One person wheels a 60 kg concrete mixer across building sites, and it stands on the same two wheels while it works. Design the wheel.

- Axle: a fixed, coated steel tube, 25 mm across, centred 102 mm above the ground.
- Along the axle, from the mixer's centre plane: a collar's face at 318.5 mm and a washer's face at 369.1 mm hold the wheel between them. Collar and washer are 35 and 38 mm across.
- Load: 550 N on each wheel with a full drum, standing still; kerbs and stones when rolling empty.
- Walking pace, short distances, no greasing.
- Grit, cement water, sun and frost.
- Low cost matters more than quiet running.
- 40,000 a year.

The axle's height fixes the diameter at 204 mm. Walking pace and low load need no ball bearing. The bore is drafted, so at first it bears only near its middle: if 10 mm of its length carries the 550 N, the mean pressure is 550 / (25 × 10) = 2.2 MPa, and it falls as the bore wears in. Polypropylene yields at about 25 MPa, so the plastic can run straight on the tube. I mould the whole wheel in polypropylene, which stands cement water and does not rust. It must be an impact copolymer, as the plain grade turns brittle near 0 °C and could crack on a kerb in frost, and it needs carbon black against the sun.

The mould parts at the middle plane, and everything drafts away from it. The bore therefore opens from 25.8 mm in the middle to 26.3 mm at its ends, which also leaves play for grit. The hub is 50 mm long, 0.6 mm less than the space between collar and washer.

Rim, web and hub wall are all 3.6 mm thick at the middle plane, so that they cool evenly. Eight ribs on each side, 2.6 mm thick to limit sink marks, carry the load from the 46 mm wide rim to the hub. A ring 45 mm across ties the ribs together near the hub.

CAD program (CadQuery, mm):

```python
"""Wheel. z runs along the axle from the wheel's middle plane, which lies 344 from the mixer's centre plane."""

import math
import cadquery as cq

WHEEL_D = 204
WHEEL_W = 46
WHEEL_WALL = 3.6
WHEEL_RIBS = 8
WHEEL_RIB = 2.6
WHEEL_BORE, WHEEL_HUB, WHEEL_HUB_L, WHEEL_RING = 25.8, 33, 50, 45


def revolved(*points):
    return cq.Workplane("XZ").polyline(points).close().revolve(360, (0, 0, 0), (0, 1, 0))


def ribbed_half(rim_d, width, hub_d, hub_l, bore, wall, ribs, rib):
    """The upper half of a moulded wheel: rim, middle web, hub and ribs, drafted from z = 0."""
    r, h, lean = rim_d / 2, width / 2, math.tan(math.radians(1))
    half = revolved(
        (bore / 2, 0), (r, 0), (r - h * lean, h - 1), (r - h * lean - 1, h),
        (r - wall + h * lean, h), (r - wall, wall / 2 + 1), (r - wall - 1, wall / 2),
        (hub_d / 2 + 1, wall / 2), (hub_d / 2, wall / 2 + 1),
        (hub_d / 2 - hub_l / 2 * lean, hub_l / 2), (bore / 2 + bore * 0.009, hub_l / 2),
    )
    spokes = (
        cq.Workplane("XY")
        .polarArray((hub_d + rim_d - wall) / 4 - 1, 0, 360, ribs)
        .rect((rim_d - wall - hub_d) / 2, rib)
        .extrude(h - 2, taper=0.7)
    )
    return half.union(spokes)


r, h = WHEEL_RING / 2, WHEEL_W / 2
wheel = (
    ribbed_half(WHEEL_D, WHEEL_W, WHEEL_HUB, WHEEL_HUB_L, WHEEL_BORE, WHEEL_WALL, WHEEL_RIBS, WHEEL_RIB)
    .union(revolved((r - 3, 0), (r, 0), (r - 0.4, h), (r - 2.6, h)))
    .mirror("XY", union=True)
)

result = wheel
```
